The elbow of a collaborative robot arm is a cast barrel, open at one end for its wiring. Design the cover; 300 a year.

Origin on the barrel's axis at its joint face, z toward the open end, x toward the forearm.

- The barrel is 156 mm across; the forearm's root, 114 mm across about z = 78, blends into it.
- The casting's edge lies level at z = 48.2 mm up to x = -22. From there it rises toward the forearm in an arc of 110.8 mm radius about x = -22, z = 159.
- A foam seal on the edge works at 1.6 mm thickness.
- Four standoffs with M4 threads end at x, y = ±38, z = 125.
- Wires inside rise to about z = 112.

The arm may brush against people, so there must be no sharp corners and no proud screws. It carries no load but knocks.

A closed shell with a curved rim and sunk screws suits injection moulding, and PC-ABS stands knocks. The wall is 3 mm.

The shell carries on the casting's outside, the 156 mm barrel with a corner of the forearm's root, and ends at z = 141, well above the wires. Its end is rounded with a 40 mm radius for contact with people. The side narrows by 1.5 mm in radius toward that end, so the part leaves its mould. The rim follows the casting's edge 1.6 mm away, which is the seal's working gap.

The standoffs reach up to z = 125, so the four bosses stand only some 9 mm in from the shell. Each has a 4 mm floor under the screw head and a 7.5 mm well for the 7 mm head of an M4. The heads end below the rounded surface. The wells widen by 1° a side toward their mouths.

Left plain, the cover would have sharp edges that skin can touch: the rim's outer edge, and the mouths of the four wells, whose outer lips would be only some 60°. So both have a 0.5 mm radius.

It is painted silver.

CAD program (build123d, mm):

```python
"""Elbow cap."""

import functools
import math
from types import SimpleNamespace
from build123d import *

CLEAR = {2: 2.4, 3: 3.4, 4: 4.5, 5: 5.5, 6: 6.6, 8: 9, 10: 11, 12: 13.5, 16: 17.5}
BAND_T = 1.5
CAP_WALL, CAP_GAP, CAP_FLOOR = 3, 1.6, 4
CAP_EDGE = 0.5  # radius of the edges that skin can touch
BEARING_W = 7
CAN_WALL = 9
PILOT_H = 2
CAN_LIP = 1.5
WAVE_GAP = 2
RING_H = 5
RING_PILOT = 1
PILLAR_H = 15
TUBE_BEARING_W = 4
BIG_BOARD = SimpleNamespace(
    name="Main drive board", d=112, hole=22, pillar_pcd=58, notches=((0, 42, 12), (90, 45, 7), (270, 45, 8)),
    sockets={"J1": (33, -20), "J2": (33, 20), "J3": (28, 0), "J4": (2, 36), "J5": (2, -36), "J6": (4, -22), "J7": (19, -17), "J8": (19, 17)},
    plugs=(29, 24, 17, 17), pegs=(-10.87, 10.87), bus_d=6.5, clip_angle=11, rim=("J2", "J8"), middle=("J1", "J7"))


def joint_size(**sizes):
    """Sizes of the arm's joint at the elbow. The cap uses only r, band and well; the heights worked out here are the joint's own, not from the cap's origin."""
    j = SimpleNamespace(**sizes)
    j.r = j.d / 2
    j.back = j.seat + j.body_l  # back of the reducer
    j.stack0 = j.back + PILOT_H + 1 + j.winding
    j.stack1 = j.stack0 + j.stack
    j.wall0 = j.stack1 + j.winding + 1
    j.can_end = j.wall0 + CAN_WALL
    j.bearing_z = j.can_end - CAN_LIP - WAVE_GAP - BEARING_W
    j.sleeve_end = j.back + j.can_seat
    j.brake_end = j.can_end + j.brake_l
    j.ring_z = j.brake_end + 1  # of the motor's encoder ring
    j.shaft_end = j.ring_z + RING_PILOT
    j.tube_collar = j.ring_z + RING_H + 1  # the shoulder of the output's ring
    j.tube_end = j.tube_collar + RING_H
    j.tube_seat = j.stack1 - 2 - TUBE_BEARING_W
    j.board_z = j.brake_end + PILLAR_H
    j.hub_d = j.bearing[0] - 1
    j.ring_end = j.seat + 3 * j.flange_m + 2  # the thick ring that takes the reducer's screws
    return j


MEDIUM = joint_size(
    name="Medium", d=156, wall=4.5, mouth=108, neck=120, throat=10, heel=101, band=12,
    cap_pcd=134, cap_screw=(4, 12), lug=(13, 10), well=7.5,
    spigot_d=143, spigot_l=16, radial_screw=(4, 16), radials=18, ledge=(60.5, 7), dowel=(5, 12, 65),
    gear=40, ratio=120, flange_d=147, flange_t=11, seat=18, flange_pcd=132, flange_m=5, flange_screw=20, body_d=120, body_l=32, can_seat=14,
    out_d=97, pilot=5, web=7, out_pcd=76, out_screw=(6, 16), in_d=54, in_pcd=46, in_screw=(4, 35), in_bore=36,
    stator_d=105, stack=26, winding=6, gap_d=78, rotor_bore=62, tie_pcd=112.5, tie_screw=(4, 60), lead_r=46, lead_hole=8,
    bearing=(35, 47), brake_d=82, brake_l=17, brake_pcd=72, brake_screw=(4, 25), ring_d=46, tube=(25, 21, 24), tube_bearing=(25, 32), board=BIG_BOARD,
    motor="3.9 N m, 3000 rpm", brake_nm=5, rated=350, peak=560, speed=150, grams=(2850, 900, 430, 780, 300, 380, 45),
    phases=("AWG14", 24, ((3, 6), (2, 5), (1, 4))), brake_amps=0.5, leads=(105, 55, 60))
ELBOW_AXIS, ELBOW_END, ELBOW_ROUND, ELBOW_OUT = 79, 141, 40, 135
ELBOW_ROOT, ELBOW_ROOT_R, ELBOW_SOCKET_R, ELBOW_BLEND = 75, 62, 56, 8
ELBOW_VISOR = (-22, 49, 110)  # where the arc starts in the middle of the seal's gap, and its radius; rim and casting each lie half the gap off it
ELBOW_LUGS, ELBOW_LUG_Z, ELBOW_PILLAR = 76, 45, 80
FORE_SOCKET = SimpleNamespace(name="Forearm", spigot_d=100, spigot_l=20, radial_screw=(4, 12), radials=16, ledge=(41, 5), dowel=(4, 10, 45.5), band=20, r=ELBOW_SOCKET_R + BAND_T)
ROOT2 = math.sqrt(2)
UP = (Align.CENTER, Align.CENTER, Align.MIN)


def outline(points, plane=Plane.XY):
    """A face through points; a point in a list of its own is the middle of an arc."""
    with BuildSketch(plane) as sketch:
        with BuildLine():
            ring = [*points, points[0]]
            for k, point in enumerate(ring[:-1]):
                if isinstance(point, list):
                    ThreePointArc(ring[k - 1], point[0], ring[k + 1])
                elif not isinstance(ring[k + 1], list):
                    Line(point, ring[k + 1])
        make_face()
    return sketch.sketch


def half_section(points):
    return outline(points, Plane.XZ)


def visor(x, z, radius, grow):
    """All that lies on the cap's side of a rim which runs level up to x and then rises in an arc."""
    r, far = radius + grow, 2 * radius
    points = [(x - far, z - grow), (x, z - grow), [(x + r / ROOT2, z + radius - r / ROOT2)], (x + r, z + radius), (x + r, z + far), (x - far, z + far)]
    return Solid.extrude(outline(points, Plane.XZ.offset(far)).face(), (0, 2 * far, 0))


def cap_bosses(seats, well, height):
    with BuildPart() as bosses:
        with Locations(*seats):
            Cone(well / 2 + 1.4, well / 2 + 1.4 + height * math.tan(math.radians(1)), height, align=UP)
    return bosses.part


def cap_wells(seats, m, well, height):
    with BuildPart() as wells:
        with Locations(*seats):
            Cone(CLEAR[m] / 2, CLEAR[m] / 2 + 0.1, CAP_FLOOR, align=UP)
            with Locations((0, 0, CAP_FLOOR)):
                Cone(well / 2, well / 2 + height * math.tan(math.radians(1)), height, align=UP)
    return wells.part


def cap_hollow(room, zone, bosses):
    """All that is taken from a link's outer body to leave its cap."""
    with BuildPart() as hollow:
        Box(600, 400, 600)
        add(zone, mode=Mode.SUBTRACT)
        add(room)
        add(bosses, mode=Mode.SUBTRACT)
    return hollow.part


def shell_cap(body, hollow, wells):
    with BuildPart() as cap:
        add(body)
        add(hollow, mode=Mode.SUBTRACT)
        add(wells, mode=Mode.SUBTRACT)
    return cap.part


@functools.cache
def elbow_body(inset=0.0, blend=True):
    """A barrel round the elbow's axis, z from its neck to its rounded end, blended into the forearm's root along x."""
    r, end, round_ = MEDIUM.r - inset, ELBOW_END - inset, ELBOW_ROUND - inset
    top, start, root = r - 1.5, ELBOW_VISOR[1] - 6, ELBOW_OUT - FORE_SOCKET.spigot_l - 5
    with BuildPart() as body:
        revolve(half_section([(0, -20), (r, -20), (r, start), [(r - 0.6, (start + end - round_) / 2)], (top, end - round_), [(top - round_ + round_ / ROOT2, end - round_ + round_ / ROOT2)], (top - round_, end), (0, end)]), Axis.Z)
        for x, z, radius in ((0, ELBOW_ROOT, ELBOW_ROOT_R), (root / 2, (ELBOW_ROOT + ELBOW_AXIS) / 2, (ELBOW_ROOT_R + ELBOW_SOCKET_R) / 2 - 0.8), (root, ELBOW_AXIS, ELBOW_SOCKET_R)):
            with BuildSketch(Plane.YZ.offset(x)):
                with Locations((0, z)):
                    Circle(radius - inset)
        loft()
        if blend:
            fillet(body.edges().filter_by(GeomType.BSPLINE).filter_by(lambda edge: 20 < edge.center().X < r + 5 and edge.bounding_box().max.X < r + 5), ELBOW_BLEND + inset)
        split(bisect_by=Plane.XY.offset(MEDIUM.band + 1))
    return body.part


def elbow_zone(grow):
    return visor(*ELBOW_VISOR, grow)


def elbow_seats(z):
    return [(x * ELBOW_LUGS / 2, y * ELBOW_LUGS / 2, z) for x in (-1, 1) for y in (-1, 1)]


def elbow_cap_parts():
    seats = elbow_seats(ELBOW_LUG_Z + ELBOW_PILLAR)
    return elbow_body(), cap_hollow(elbow_body(CAP_WALL, blend=False), elbow_zone(-CAP_GAP / 2), cap_bosses(seats, MEDIUM.well, 30)), cap_wells(seats, 4, MEDIUM.well, 30)


def rounded(shell):
    """The cap with its rim's outer edge and the mouths of its wells rounded."""
    heads = ELBOW_LUG_Z + ELBOW_PILLAR + CAP_FLOOR + 4  # top of the screws' heads
    with BuildPart() as cap:
        add(shell)
        boxes = [(edge, edge.bounding_box()) for edge in cap.edges()]
        rim = min(boxes, key=lambda pair: pair[1].min.X)[0]  # the farthest back; the fillet runs on from it round the whole rim, which has no kinks
        mouths = [edge for edge, box in boxes if box.min.Z > heads and abs(box.min.Y + box.max.Y) > ELBOW_LUGS / 2]
        fillet([rim, *mouths], CAP_EDGE)
    return cap.part


result = rounded(shell_cap(*elbow_cap_parts()))
```
